A soft facing is needed between an aluminium clamping disc and the flat underside of a tablet holder. It is stuck into a recess 29 mm across and 0.8 mm deep, with a 6.35 mm threaded stud through the middle. It must stand proud of the recess, grip the holder and take up its rocking under a clamping force of about 110 N. Sun, rain and frost all reach it. The yearly number is 1,500.

EPDM rubber stands up to sun and weather and stays flexible in frost. The pad is 28.6 mm across, which leaves 0.2 mm all round in the recess, and its 7 mm hole clears the stud.

At 1.5 mm thick it stands 0.7 mm proud. Crossed grooves 0.4 mm deep, at 1.3 mm pitch, cut that face into nubs about 0.5 mm square. The grooves end above the recess's rim, so solid rubber backs the nubs. Their tops add up to about 90 mm², so 110 N presses them with 1.2 MPa, and they yield enough to follow an uneven holder.

The pad is pressed in a mould that parts at its flat back. The grooves have sloping sides, so it pulls straight out.

The model, in FreeCAD:

```python
"""Pad."""

import math

import FreeCAD as App
import Part
from FreeCAD import Vector

PAD_D, PAD_HOLE_D, PAD_T = 28.6, 7, 1.5
GRID_PITCH, GRID_W, GRID_DEPTH, GRID_FLANK = 1.3, 0.8, 0.4, 55

count = int(PAD_D / GRID_PITCH) + 1
pad = Part.makeCylinder(PAD_D / 2, PAD_T).cut(Part.makeCylinder(PAD_HOLE_D / 2, PAD_T))

top = GRID_W / 2
bottom = top - GRID_DEPTH / math.tan(math.radians(GRID_FLANK))
grooves = []
for i in range(count):
    x = (i - (count - 1) / 2) * GRID_PITCH
    profile = Part.makePolygon([
        Vector(x - top, -PAD_D, PAD_T),
        Vector(x - bottom, -PAD_D, PAD_T - GRID_DEPTH),
        Vector(x + bottom, -PAD_D, PAD_T - GRID_DEPTH),
        Vector(x + top, -PAD_D, PAD_T),
        Vector(x - top, -PAD_D, PAD_T),
    ])
    grooves.append(Part.Face(profile).extrude(Vector(0, 2 * PAD_D, 0)))
grooves = Part.makeCompound(grooves)

for angle in (0, 90):  # crossed grooves leave a grid of nubs
    pad = pad.cut(grooves.rotated(Vector(0, 0, 0), Vector(0, 0, 1), angle))

result = pad.removeSplitter()
Part.show(result)
```
